- This part carries the idler of a gantry robot's X belt and lets a fitter set the belt's tension.
- Datum: idler axis where it meets the beam's rear face; x outward along the beam, y away from the beam.
- Beam: flat face, M4 threads 12 mm deep at x = -29 and -16, level with the axis.
- Idler axle: shoulder screw with 8 mm of M4 thread, on a 0.8 mm washer.
- End plate: inner face at x = 35, 8 mm thick, with a 4.5 mm hole at y = 4 for an M4 x 25 adjusting screw.
- Belt: 2 mm tooth pitch, joined in whole teeth. Its strands run 6.4 mm above and below the axis, from y = 11 to 21.
- The belt clamp comes as near as x = -43.
- Load: 15 N a strand at rest; 2 x 52 = 104 N toward -x when the motor stalls.
- 150 a year, indoors.

The idler must slide along the beam and then stay put under 104 N. A milled 6061 bar, 66 x 14 x 8 mm and anodised, does this with two slots and two threads.

The belt is joined in whole 2 mm teeth, and one tooth moves the idler by 1 mm. The slots allow 2.25 mm each way, so they take up two teeth either way. They lie on the belt's centre line, where the screw heads stand between the strands.

The 8 mm thickness serves both threads. The axle's thread goes in 7.2 mm and ends 0.8 mm short of the beam. The M4 thread in the bar's end keeps 2 mm of metal above and below.

That end stands 6 mm from the end plate, which leaves room to pull the bar outward. At its inner end the bar still clears the belt clamp by 3.75 mm when set fully inward.

The pull acts 12 mm above the adjusting screw: 104 x 12 / 101 = 12 MPa at a slot.

The part in CadQuery (millimetres):

```python
"""Tensioner. Here z runs away from the beam (the brief's y), and y runs across the bar."""

import cadquery as cq

CLEAR = {2.5: 2.9, 3: 3.4, 4: 4.5, 5: 5.5, 8: 9}  # clearance holes
INNER, PLATE = 434, 8
RAIL_15 = dict(w=15, h=10, pitch=40, top=16, gap=4, wide=32, long=58.8, holes=25, deep=4)  # miniature profile rails, long carriages
END_X = INNER - RAIL_15["top"] - PLATE
X_PULLEY_X = 375
TENSION_SLOTS = [(-29, 0), (-16, 0)]

end = END_X - X_PULLEY_X - 6
result = (
    cq.Workplane("XY", origin=(-37, 0, 0))
    .box(end + 37, 14, PLATE, centered=(False, True, False))
    .faces(">Z").workplane(origin=(0, 0, 0))
    .pushPoints(TENSION_SLOTS)
    .slot2D(CLEAR[4] + 4, CLEAR[4])
    .cutThruAll()
    .faces(">Z").workplane(origin=(0, 0, 0))
    .hole(4)
    .faces(">X").workplane(origin=(end, 0, PLATE / 2))
    .hole(4, 16)
)
```
